- Moves a carriage 100 mm to and fro along a fixed rack, at 40 mm/s.
- Sits on a servo's disc horn: 20 mm diameter, M3 threads on a 14 mm circle. The servo turns through 270° and gives 0.66 N m continuously, 2 N m at its peak.
- The rack has module 2, 20° teeth and is 6 mm thick. It stands on a floor 68 mm below the servo's axis, and its height can follow the pinion.
- Another gear, of 19 mm tip radius, turns in the same plane on an axis 48 mm away.
- The carriage needs 25 N at most.
- Dry indoor air with some coffee dust.
- Yearly need: one.

The servo's 270° settles the size. With 17 teeth, 100 mm of travel would take 100 / (π × 34) = 0.94 turn, or 337°, which the servo can't do. With 24 teeth the pitch diameter is 48 mm and the travel takes 239°, which leaves some margin at each end.

A larger gear would lose force and room. This one gives 0.66 / 0.024 = 27 N, just over the 25 N asked, and its 26 mm tip radius clears the neighbouring gear by 3 mm.

It is laser-cut from 6 mm plywood, as thick as the rack. At 25 N the tooth root sees about 25 / (6 × 2 × 0.34) = 6 MPa, and about 20 MPa at the servo's peak, so wood will do. The teeth are thinned by 0.1 mm, and those of the rack by as much, which makes 0.2 mm of backlash. Two 3.2 mm holes on the 14 mm circle take the screws into the horn.

The part in CadQuery (millimetres):

```python
"""Slide pinion."""

import math
import cadquery as cq


def sin(degrees):
    return math.sin(math.radians(degrees))


def cos(degrees):
    return math.cos(math.radians(degrees))


def polar(radius, degrees):
    return radius * cos(degrees), radius * sin(degrees)


PLY = 6
SERVO = dict(circle=14)  # standard size, 25-tooth disc horn
MODULE = 2
BACKLASH = 0.2
PINION_TEETH = 24


def toothing(teeth, module=MODULE, backlash=BACKLASH):
    """The outline of a spur gear with a tooth on +x; each 20 degree involute flank is an arc through three of its points."""
    pitch = module * teeth / 2
    base, root, tip = pitch * cos(20), pitch - 1.25 * module, pitch + module

    def flank(radius, side, turn):
        # below the base circle the flank runs straight to the centre
        pressure = math.acos(min(base / radius, 1))
        half = math.pi / 2 / teeth - backlash / 4 / pitch + math.tan(math.radians(20)) - math.radians(20) - math.tan(pressure) + pressure
        return polar(radius, turn + side * math.degrees(half))

    low = max(base, root)
    middle = (low + tip) / 2
    step = 360 / teeth
    outline = cq.Workplane("XY").moveTo(*flank(root, -1, 0))
    for k in range(teeth):
        turn = k * step
        outline = (
            outline.lineTo(*flank(low, -1, turn))
            .threePointArc(flank(middle, -1, turn), flank(tip, -1, turn))
            .lineTo(*flank(tip, 1, turn))
            .threePointArc(flank(middle, 1, turn), flank(low, 1, turn))
            .lineTo(*flank(root, 1, turn))
            .threePointArc(polar(root, turn + step / 2), flank(root, -1, turn + step))
        )
    return outline.close()


def horn_holes(size, count=2):
    return [polar(size["circle"] / 2, 360 * k / count) for k in range(count)]


teeth = PINION_TEETH

result = (
    toothing(teeth)
    .extrude(PLY)
    .faces(">Z")
    .workplane(origin=(0, 0, PLY))
    .pushPoints(horn_holes(SERVO))
    .hole(3.2)
)
```
